Light for a video microscope arrives through a flexible guide. This piece closes the lamp port and holds the guide's end at the right distance from a lens.

- Port: a barrel 27 mm across. Its mouth has an M16 x 1 thread 6 mm deep, followed by a 15 mm bore down to 8.5 mm. The lens's crown stands 9.2 mm below the mouth.
- Guide: a straight steel ferrule 8 mm across, lit over its middle 6 mm.
- The ferrule's end should come to rest 2 to 4 mm from the lens without measuring, and must never touch it.
- It has to hold against a tug of 20 N on the guide, and let go with a hex key when the lamp is changed.
- The piece is screwed in by hand, flush with the barrel's outside.
- Stray light is unwelcome. Indoor use; 25 a year.

The ferrule needs a stop, a long guide and a clamp, all round one axis, so the cap is turned from 6061 and anodised black against stray light.

Its rim is 27 mm across, like the barrel, and 5 mm thick, enough to grip by hand. Below it are 5 mm of M16 x 1 thread with a relief at the root, so the rim pulls down flat. A nose 13 mm across goes on for another 2.5 mm into the 15 mm bore.

The 8.1 mm bore is 11.5 mm deep and ends on a lip 1 mm thick. The ferrule therefore stops 6.5 mm below the barrel's mouth, 2.7 mm from the lens. The lip's opening is 6.5 mm and passes all of the lit 6 mm. The lip itself stays 1.7 mm off the glass. A bore exactly as wide as the ferrule would leave no play to slide it in, and anodising would narrow it a little more. The bore's 8.1 mm is therefore measured after anodising, and leaves the ferrule 0.1 mm of play.

An M2.5 set screw through the side of the rim clamps the ferrule. It works above the thread, so it can be reached with the cap in place.

The part in FreeCAD (millimetres):

```python
"""Port cap."""

import FreeCAD as App
import Part
from FreeCAD import Vector

PITCH = 1
LEAD_IN = 0.4  # chamfer on bores and shaft ends
PORT_THREAD = 16
PORT_THREAD_L = 5
PORT_D = 27
CAP_T, CAP_BORE = 5, 8.1  # takes the 8 mm ferrule of a light guide with 0.1 of play, measured after anodising
CAP_NOSE_D, CAP_NOSE_L, CAP_LIP_BORE, CAP_LIP = 13, 2.5, 6.5, 1  # the ferrule stops on the lip, 2.7 short of the condenser
CAP_SET_TAP, CAP_SET_TAP_L = 2.5, (PORT_D - CAP_BORE) / 2 + 0.3
THREAD_RELIEF, RELIEF_DEPTH = 1.5, 0.7  # length, and depth in pitches


def section(points):
    """Half a section (radius, z), to revolve about z."""
    corners = [Vector(r, 0, z) for r, z in points]
    return Part.Face(Part.makePolygon(corners + corners[:1]))


def male_thread(d, length):
    """Section of a thread that hangs from z = 0, from its tip to the relief under the shoulder."""
    root = d / 2 - RELIEF_DEPTH * PITCH
    return [(root, -length), (d / 2, -length + d / 2 - root), (d / 2, -THREAD_RELIEF), (root, -THREAD_RELIEF), (root, 0)]


r, nose, end = PORT_D / 2, CAP_NOSE_D / 2, -PORT_THREAD_L - CAP_NOSE_L
lip, bore = CAP_LIP_BORE / 2, CAP_BORE / 2
cap = section([
    (lip, end), (nose, end), (nose, -PORT_THREAD_L), *male_thread(PORT_THREAD, PORT_THREAD_L),
    (r, 0), (r, CAP_T - LEAD_IN), (r - LEAD_IN, CAP_T),
    (bore + LEAD_IN, CAP_T), (bore, CAP_T - LEAD_IN), (bore, end + CAP_LIP), (lip, end + CAP_LIP),
]).revolve(Vector(0, 0, 0), Vector(0, 0, 1), 360)
cap = cap.cut(Part.makeCylinder(CAP_SET_TAP / 2, CAP_SET_TAP_L, Vector(r, 0, CAP_T / 2), Vector(-1, 0, 0)))

result = cap
Part.show(result)
```
